Under a drone's tank this piece carries pump, flow meter and aerial, and pulls two cradles down onto two 22.2 mm rails; 200 a year, in spray and mud. With x along the rails and the datum under the tank's middle, the rails rest on it at y ±105 and end in tees at x ±168, and the cradles take 4.2 mm thread-forming screws at x ±100, y ±87 and ±123. M4 pump mounts sit at x -80 and -36, y -86 and -34, M3 meter screws at x 105, y -74 and -58, an M3 aerial screw at (-14, -123) and an M16 cable gland at (46, 142). The tank's 36 mm neck with its 50 mm cap at the centre and a 13 mm level switch at (66, 0) must stay free, the pump unit weighs 0.4 kg, and a crash may push the tank along the rails with 320 N.

All the fixings share one level, so this is a flat sheet, laser-cut from 1.52 mm 7075-T6. The pump's weight is small; the sheet mainly has to clamp the cradles to the rails.

Friction alone shouldn't hold a full tank in a crash. Tongues 18 mm wide run under each rail and end 0.5 mm short of the tees. If the clamping slips, two tongues take 160 N each. Even if only half their width meets the round tees, 160 / (9 × 1.52) is about 12 MPa on their ends.

The centre hole is 56 mm, so the 50 mm cap has 3 mm all round. One window leaves the level switch free; the others, and the notches in the sides, take out mass between the fixings. The gland stands on a small tab outside the main outline.

CAD program (CadQuery, mm):

```python
"""Pump plate."""

import cadquery as cq

SIDES = (-1, 1)
CLEAR = {3: 3.4, 4: 4.5, 5: 5.3}
LEG_X, LEG_Y = 222, 105
TEE_BRANCH = 54
SHEET = 1.52
GLAND_AT = (46, 142)
GLAND_HOLE = 16.2
GLAND_TAB = 30
OUTLET_CAP_D = 50
LEVEL_X = 66
CRADLE_X = 100
CRADLE_END = 129
CRADLE_BOLT = 18
BELLY_X = 122
TONGUE_END, TONGUE_W = LEG_X - TEE_BRANCH - 0.5, 18  # tongues under the rails stop the tank's seat at the tees
PUMP_AT = (-22, -60, 275)
MOUNT_X = (-58, -14)
MOUNT_Y = 26
PORT_Y = -6
METER_X = 105
METER_SCREW = 8
AERIAL_AT = (-14, -123)


def corners(x, y):
    return [(i * x, j * y) for i in SIDES for j in SIDES]


CRADLE_BOLTS = [(x, y + j * CRADLE_BOLT) for x, y in corners(CRADLE_X, LEG_Y) for j in SIDES]
MOUNTS = [(PUMP_AT[0] + x, PUMP_AT[1] + j * MOUNT_Y) for x in MOUNT_X for j in SIDES]
HOSE_Y = PUMP_AT[1] + PORT_Y
METER_BOLTS = [(METER_X, HOSE_Y + j * METER_SCREW) for j in SIDES]


def window(width, height, radius, places):
    return (
        cq.Workplane("XY")
        .pushPoints(places)
        .rect(width, height)
        .extrude(SHEET)
        .edges("|Z")
        .fillet(radius)
    )


thickness = SHEET

plate = (
    cq.Workplane("XY")
    .rect(2 * BELLY_X, 2 * CRADLE_END + 4)
    .extrude(thickness)
    .pushPoints([(0, j * LEG_Y) for j in SIDES])
    .rect(2 * TONGUE_END, TONGUE_W)
    .extrude(thickness)
    .pushPoints([GLAND_AT])
    .rect(GLAND_TAB, GLAND_TAB)
    .extrude(thickness)
    .pushPoints([(i * BELLY_X, 15) for i in SIDES])
    .rect(38, 124)
    .cutBlind(thickness)
    .edges("|Z")
    .fillet(4)
)

plate = (
    plate.cut(window(26, 78, 12, [(PUMP_AT[0] + sum(MOUNT_X) / 2, -74)]))
    .cut(window(174, 78, 14, [(0, 78)]))
    .cut(window(96, 74, 14, [(36, -76)]))
    .cut(window(44, 46, 12, [(LEVEL_X - 4, 3), (4 - LEVEL_X, 3)]))
)

result = (
    plate.faces(">Z")
    .workplane(origin=(0, 0, 0))
    .pushPoints([(0, 0)])
    .hole(OUTLET_CAP_D + 6)  # neither neck nor cap can touch it
    .pushPoints([GLAND_AT])
    .hole(GLAND_HOLE)
    .pushPoints(CRADLE_BOLTS + MOUNTS)
    .hole(CLEAR[4])
    .pushPoints(METER_BOLTS + [AERIAL_AT])
    .hole(CLEAR[3])
)
```
